A transfer robot's feed crank is caught at each end of its swing by a urethane ring, and this part holds the ring on the frame. The ring is 40 mm across and 28 high, with a 20 mm bore that opens to 26 mm over its outer 3 mm. It stands on the front of a 25.4 mm mild steel plate, which may be bored and tapped. A rib on the crank strikes the ring from the side, centred about 14 mm from the plate: 4.8 kN at peak motor torque, and an estimated 33 kN if the crank arrives unbraked. The crank's arm sweeps past 32 mm from the plate. A worn ring must be changeable from the front, in oil mist. We need 240 a year.

The crash load sets the material. With a 9 mm screw hole, a 20 mm post has a section modulus of 753 mm³, so 33 kN at 14 mm gives about 610 MPa. Mild steel would bend; 42CrMo4 tempered to 35 HRC, which yields at about 950 MPa, can take it. At peak torque the stress is only 90 MPa.

The post is turned from bar. A 14 mm spigot, 0.02 under 20 mm, stands in a bushed bore in the plate, so the side load goes into the plate and not into the screw. At peak torque the mouth of that bore sees about 170 MPa, which the bare plate would take. In a crash it sees 33,000 / (20 × 14) + 6 × 33,000 × 21 / (20 × 14²), about 1,180 MPa; mild steel is crushed above some 350 MPa, one and a half times its yield, and the post would be left leaning. So the plate's designer is asked for a bush of 42CrMo4, hardened to 40 HRC, 30 mm across and 25.4 mm long, pressed in and then bored and tapped for the post in the plate's stead. That brings the plate down to about 320 MPa. The spigot bears the same 1,180 MPa as the bush, and at 35 HRC it takes some 1,400. The plate's designer is also asked to leave out the two M12 holes for press ties that lie about 26 mm from each post: they would leave less than 5 mm of plate beside the bush, and the side guards leave no room for a tie there. The 26 × 3 mm flange fills the ring's recess and keeps the ring on. One M8 screw goes in from the front, its head sunk in a counterbore 14 mm across and 8 deep. The post ends flush with the ring at 28 mm, which leaves 4 mm to the passing arm.

The part in CadQuery (millimetres):

```python
"""Buffer post."""

import cadquery as cq

CLEAR = {3: 3.4, 4: 4.5, 5: 5.5, 6: 6.6, 8: 9, 10: 11, 12: 13.5}
COUNTERBORE = {3: 6.5, 4: 8, 5: 10, 6: 11, 8: 14, 10: 18, 12: 20}
LEAD = 0.5
BUFFER_H = 28
BUFFER_BORE = 20
BUFFER_SPIGOT = 14  # stands in a hardened bush in the plate
BUFFER_FLANGE = (26, 3)
BUFFER_SEAT = 8


def turned(profile):
    """Revolves the corners (diameter, z) about z."""
    return (
        cq.Workplane("XZ")
        .polyline([(d / 2, z) for d, z in profile])
        .close()
        .revolve(360, (0, 0), (0, 1))
    )


height = BUFFER_H

d, (flange, flange_h) = BUFFER_BORE - 0.02, BUFFER_FLANGE
result = turned([
    (CLEAR[8], -BUFFER_SPIGOT),
    (d - 2 * LEAD, -BUFFER_SPIGOT),
    (d, LEAD - BUFFER_SPIGOT),
    (d, height - flange_h),
    (flange, height - flange_h),
    (flange, height - LEAD),
    (flange - 2 * LEAD, height),
    (COUNTERBORE[8], height),
    (COUNTERBORE[8], height - BUFFER_SEAT),
    (CLEAR[8], height - BUFFER_SEAT),
])
```
